Four steering fins stand at 45° on the tapering tail of a 70 kg underwater vehicle, and when it is set down on deck the lower two touch first and must survive until the hull lands. Heights run along the fin's shaft from its cross screw: a steel sleeve 12 mm in diameter reaches from -19 to +11 mm and turns the fin by ±30°, the screw's 5.7 mm head bears on one side of the sleeve, and the tail's skin is an arc of 1,000 mm radius centred 144 mm ahead and 1,012 mm below the screw. At 5 knots in sea water each fin should give about 30 N of side force for no more than 0.7 N m on the shaft, and its tip may reach 90 mm; forty are needed a year.

A stiff fin would carry the vehicle's weight into its shaft on deck, so this one is solid EPDM of 90 Shore A, vulcanised onto the sleeve. Above the sleeve it is rubber alone and folds aside. The price is a tip that bends by an estimated 5 mm at 5 knots.

Exposed area is about 96 × 110 mm. At a lift coefficient of 1 that gives ½ × 1,025 × 2.57² × 0.0106 = 36 N. At mid span the quarter chord lies about 3 mm behind the shaft, which keeps the torque low.

The section is about 15 mm thick at the root and thins towards the tip; beside the sleeve it leaves about 1 mm of rubber. The bond carries 0.7 N m at only 0.1 MPa. The root follows the tail's arc with a 2 mm gap, and a 6.4 mm opening leaves the screw's seat bare. The mould parts on the fin's middle plane, so the foil releases by itself.

The model, in build123d:

```python
"""Fin."""

import math
from functools import cache
from typing import NamedTuple
from build123d import *

R = 115
TAIL_SEAM = -578
TAIL_ARC = 1000  # the tail's outline is one arc
FIN_X = -722
FIN_GAP = 2
FIN_SCREW_Z = 127
FIN_ROOT, FIN_TIP = (80, 34, 117, 16), (215, 16, 104, 11)  # height, leading edge, chord, thickness
FIN_TIP_LINE = ((20, 206), (-88, 188))
TANG_Z = 131.5
TANG_SLEEVE_Z = (108, 138)
TANG_SLEEVE_D = 12
FIN_SEAT_Y, FIN_SEAT_D = 5.6, 6.4  # the cross screw's head bears on the sleeve
HANGING = (Align.CENTER, Align.CENTER, Align.MAX)


class Bore(NamedTuple):
    """A hole that goes in at a place, along its -z. depth runs to the end of the full diameter."""

    at: Location
    d: float
    depth: float
    thread: float = 0
    pitch: float = 0
    tapped: float = 0
    sink: float = 0
    reamed: bool = False
    flat: bool = False


def spot_face(at, d, rise):
    """A flat round seat at a place, cut from rise above it."""
    return Bore(at * Pos(0, 0, rise), d, rise, flat=True)


def cutters(holes):
    """The room that each hole takes."""
    rooms = []
    for h in holes:
        r, mouth = h.d / 2, max(h.thread, h.d) / 2
        line = [(h.sink / 2 + 0.5, 0.5), (mouth, mouth - h.sink / 2)] if h.sink else [(mouth, 0.5)]
        line += [(mouth, -h.tapped), (r, -h.tapped)] if h.thread else []
        line += [(r, -h.depth), (0, -h.depth - (0 if h.flat else 0.6 * r)), (0, 0.5)]
        rooms.append(h.at * Solid.revolve(Face(Wire.make_polygon([(x, 0, z) for x, z in line])), 360, Axis.Z))
    return rooms


def foil(chord, thickness, plane):
    """A NACA four-digit section with its leading edge at the plane's origin, trailing along -x, and a blunt trailing edge."""
    naca = lambda u: 5 * (0.2969 * math.sqrt(u) - 0.126 * u - 0.3516 * u**2 + 0.2843 * u**3 - 0.1036 * u**4)
    side = [(-chord * u, (thickness - 0.4) * naca(u) + 0.6 * u) for u in (1, 0.8, 0.6, 0.4, 0.25, 0.12, 0.04, 0.01)]
    points = [plane.from_local_coords(p) for p in (*side, (0, 0), *[(x, -y) for x, y in side[::-1]])]
    return Wire([Edge.make_spline(points), Edge.make_line(points[-1], points[0])])


FIN_SCREW_AT = Pos(0, FIN_SEAT_Y, 0) * Rot(-90, 0, 0)  # the fin and its sleeve count their heights from the cross screw
FIN_WINDOW = spot_face(FIN_SCREW_AT * Pos(0, 0, -1), FIN_SEAT_D, 3)  # the rubber leaves the sleeve bare round the screw's head
SLEEVE_FOOT, SLEEVE_STEP, SLEEVE_TOP = (z - FIN_SCREW_Z for z in (TANG_SLEEVE_Z[0], TANG_Z, TANG_SLEEVE_Z[1]))


def fin_blade():
    (front, high), (back, low) = FIN_TIP_LINE
    with BuildPart() as part:
        add(Solid.make_loft([foil(chord, thickness, Plane((edge, 0, z - FIN_SCREW_Z))) for z, edge, chord, thickness in (FIN_ROOT, FIN_TIP)]))
        split(bisect_by=Plane((front, 0, high - FIN_SCREW_Z), z_dir=(high - low, 0, back - front)))
        with Locations(Pos(TAIL_SEAM - FIN_X, 0, R - TAIL_ARC - FIN_SCREW_Z) * Rot(90, 0, 0)):  # the root follows the tail
            Cylinder(TAIL_ARC + FIN_GAP, 40, mode=Mode.SUBTRACT)
    return part.part


@cache
def make_fin():
    """Rubber of 90 Shore A, vulcanised onto its sleeve. Five knots bend its tip by about 5 mm; on deck it folds aside until the hull lands."""
    with BuildPart() as part:
        add(fin_blade())
        with Locations((0, 0, SLEEVE_TOP)):
            Cylinder(TANG_SLEEVE_D / 2, TANG_SLEEVE_Z[1] - FIN_ROOT[0], align=HANGING, mode=Mode.SUBTRACT)
        add(cutters([FIN_WINDOW]), mode=Mode.SUBTRACT)
    return part.part


result = make_fin()
```
